Beneath a mower deck a V-belt runs from the engine shaft back to a generator, and wet clippings must be kept off it. Taking the engine axis and the deck's underside as datum, the engine pulley is 94 mm across, the generator pulley 67 mm and placed up to 230 mm astern, and the lowest shaft end hangs 33 mm down; blade bolts sweep past 44 mm down. A 45 mm hub passes through at the engine axis and stays in place when this part is removed, and another cover guards everything ahead of that axis. M6 threads wait in the deck at x ±68, y 60 and 200, and engine bolt heads 15 mm across stand at x ±88, y 51. Production is 300 a year.

Only 11 mm separate the generator's shaft end from the blade bolts, so the cover must be thin and hold its shape. I use 2 mm DC01 folded to a hat section 38 mm deep. Its inside clears the shaft end by 3 mm, and its outside clears the bolts by 6 mm.

The channel is 104 mm wide inside, 5 mm more than the engine pulley on each side. The flanges reach x ±78, which takes the screws in 6.6 mm holes and stops short of the engine bolts' heads.

The front edge lies just behind the engine axis, with a half-round cut of 25.5 mm radius, 3 mm clear of the hub. The cover can therefore be lowered and drawn astern with the rotor fitted. At the rear a flap folds up at about y 274, behind the generator pulley's last position, and closes the channel but for 3 mm at each side. Laser cutting and folding need no special tool at this volume.

The part in build123d (millimetres):

```python
"""Belt cover."""

from math import acos, sin, tan
from build123d import *

SIDES = (1, -1)  # left, right
CLEARANCE = {3: 3.4, 4: 4.5, 5: 5.5, 6: 6.6, 8: 9, 10: 11, 12: 13}  # holes for screws
COVER_T, COVER_HALF, COVER_FLANGE, COVER_DEPTH, COVER_Y, COVER_GAP = 2, 53, 78, 38, (-62, 270), 0.5
COVER_SCREWS = [(x, y) for y in (-48, 60, 200) for x in (-68, 68)]
ROTOR_HUB_D = 45


def rounded(corners, close=False):
    """A wire through corners (u, v) or (u, v, radius)."""
    points, stops = [Vector(c[0], c[1]) for c in corners], []
    for k, (corner, p) in enumerate(zip(corners, points)):
        if len(corner) == 2:
            stops.append([p])
            continue
        a, b = (points[k - 1] - p).normalized(), (points[(k + 1) % len(points)] - p).normalized()
        half, r = acos(a.dot(b)) / 2, corner[2]
        stops.append([p + a * (r / tan(half)), p + (a + b).normalized() * (r / sin(half) - r), p + b * (r / tan(half))])
    edges = []
    for k, stop in enumerate(stops):
        if len(stop) == 3:
            edges.append(Edge.make_three_point_arc(*stop))
        if close or k < len(stops) - 1:
            edges.append(Edge.make_line(stop[-1], stops[(k + 1) % len(stops)][0]))
    return Wire(edges)


def outline(*corners):
    """A face with these corners, some of them rounded."""
    face = Face(rounded(corners, close=True))
    return face if face.normal_at().Z > 0 else -face


def beside(points, gap):
    """The corners of a line that runs so far to the left of this one."""
    ways = [(Vector(b) - Vector(a)).normalized() for a, b in zip(points, points[1:])]
    corners = [Vector(p) + Vector(-a.Y - b.Y, a.X + b.X) * (gap / (1 + a.dot(b))) for p, a, b in zip(points, ways[:1] + ways, ways + ways[-1:])]
    return [(q.X, q.Y) for q in corners]


def folded(points, t, r):
    """The section of sheet t thick, folded along this middle line with inside radius r."""
    ways = [(Vector(b) - Vector(a)).normalized() for a, b in zip(points, points[1:])]
    turns = [a.cross(b).Z for a, b in zip(ways[:1] + ways, ways + ways[-1:])]
    left, right = ([q if abs(turn) < 1e-9 else (*q, r if turn * hand > 0 else r + t) for q, turn in zip(beside(points, hand * t / 2), turns)] for hand in SIDES)
    return outline(*left, *right[::-1])


end = COVER_Y[1]

top, low, way = -COVER_T / 2, COVER_T / 2 - COVER_DEPTH, 1 if end > 0 else -1
with BuildPart() as part:
    with BuildSketch(Plane.XZ.offset(-end)):
        add(folded([(-COVER_FLANGE, top), (-COVER_HALF, top), (-COVER_HALF, low), (COVER_HALF, low), (COVER_HALF, top), (COVER_FLANGE, top)], COVER_T, COVER_T))
    extrude(amount=end - way * COVER_GAP / 2)
    with BuildSketch(Plane.YZ):
        add(folded([(end, low), (end + way * 2 * COVER_T, low), (end + way * 2 * COVER_T, -1)], COVER_T, COVER_T))
    extrude(amount=COVER_HALF - 2 * COVER_T, both=True)
    Hole(ROTOR_HUB_D / 2 + 3)
    with Locations(*[(x, y) for x, y in COVER_SCREWS if y * way > 0]):
        Hole(CLEARANCE[6] / 2)

result = part.part
```
